- Carries a swivel caster under a robot's nose and slides up with it by 15 mm. Datum: the swivel axis, at the caster plate's top; x across the robot.
- Caster plate: 60 x 60 mm, M6 holes on a 45 mm square, bolted from below.
- Two guide sleeves at x = ±70: 14 mm bodies pass up through the part, and 30 mm flanges lie under it, each with two M3 holes at y = ±12.
- Springs of 19 mm outside diameter press down round the sleeves with 7 to 20 N each.
- A flat bracket 170 x 76 mm lies 30 mm above the datum and must stop the lift.
- At that stop the wheel carries up to 400 N, 24 mm off the axis in any direction.
- A wall stands 47 mm behind the axis; 95 mm is free to each side.
- Wet floor; ten a year.

The 400 N comes only at the end of the lift, so I send it straight into the bracket and not through sleeves or springs. A channel folded from 3 mm steel does that. Its two flanges stand 15 mm high, so they meet the bracket after exactly 15 mm.

The flanges are 76 mm apart over their outer faces. The wheel's 24 mm of trail stays between them, so the load can't tip the carrier off its stop. At 170 mm long, the channel leaves 15 mm beyond each sleeve's axis.

All holes are laser-cut in one flat blank, which keeps the sleeves' spacing true: 14.2 mm for the sleeves, 8.7 mm for M6 clinch nuts, and small holes tapped M3. The nuts let the caster be changed from below. Zinc plating follows, for the wet floor.

CAD program (build123d, mm):

```python
"""Caster carrier."""

from build123d import *

LEFT = Vector(1, 0, 0)
UP = Vector(0, 0, 1)
BOTH = (1, -1)
CLINCH = {3: 4.2, 4: 5.4, 5: 6.4, 6: 8.7}  # holes of self-clinching nuts
THICK = 3
CASTER_H = 82
CASTER_HOLES = 45
CASTER_LIFT = 15
CARRIER = (170, 76)
PIN_X = 70
PIN_TOP = CASTER_H + 30
SLEEVE_D = 14
SLEEVE_PCD = 24


def at(point, way=UP, x_dir=None):
    """The place whose z axis points that way."""
    return Location(Plane(Vector(point), x_dir or (LEFT if abs(way.X) < 0.9 else UP), way))


def grid(across, along):
    return [(i * across / 2, j * along / 2) for i in BOTH for j in BOTH]


def about(size, middle=0):
    return middle - size / 2, middle + size / 2


def bent(points, t, radius=None):
    """Section of bent sheet: the points trace one face, and the metal lies on their left."""
    face = [Vector(p) for p in points]
    normals = [(b - a).normalized().rotate(Axis.Z, 90) for a, b in zip(face, face[1:])]
    mitres = [normals[0], *((m + n) / (1 + m.dot(n)) for m, n in zip(normals, normals[1:])), normals[-1]]
    back = [p + m * t for p, m in zip(face, mitres)]
    with BuildSketch() as sketch:
        Polygon(*face, *back[::-1], align=None)
        for k, (m, n) in enumerate(zip(normals, normals[1:]), 1):
            outer, inner = (face[k], back[k]) if m.cross(n).Z > 0 else (back[k], face[k])
            fillet(sketch.vertices().sort_by_distance(inner)[0], radius or t)
            fillet(sketch.vertices().sort_by_distance(outer)[0], (radius or t) + t)
    return sketch.sketch


def channel(width, left, right, t, radius=None):
    return bent([(-width / 2, left), (-width / 2, 0), (width / 2, 0), (width / 2, right)], t, radius)


def along_x(sketch, start, end, mode=Mode.ADD):
    """Extrudes a sketch in (y, z)."""
    extrude(Plane.YZ.offset(start) * sketch, end - start, dir=LEFT, mode=mode)


def pegs(d, length, points, way=UP, mode=Mode.ADD):
    with Locations(*(at(p, way) for p in points)):
        Cylinder(d / 2, length, align=(Align.CENTER, Align.CENTER, Align.MIN), mode=mode)


def holes(d, depth, points, way=UP):
    pegs(d, depth, points, way, Mode.SUBTRACT)


PIN_POINTS = [(s * PIN_X, 0) for s in BOTH]  # about the caster's swivel

leg = PIN_TOP - CASTER_H - CASTER_LIFT
with BuildPart() as carrier:
    along_x(channel(CARRIER[1], leg, leg, THICK), *about(CARRIER[0]))
    holes(CLINCH[6], THICK, grid(CASTER_HOLES, CASTER_HOLES))
    holes(SLEEVE_D + 0.2, THICK, PIN_POINTS)
    holes(3, THICK, grid(2 * PIN_X, SLEEVE_PCD))

result = carrier.part
```
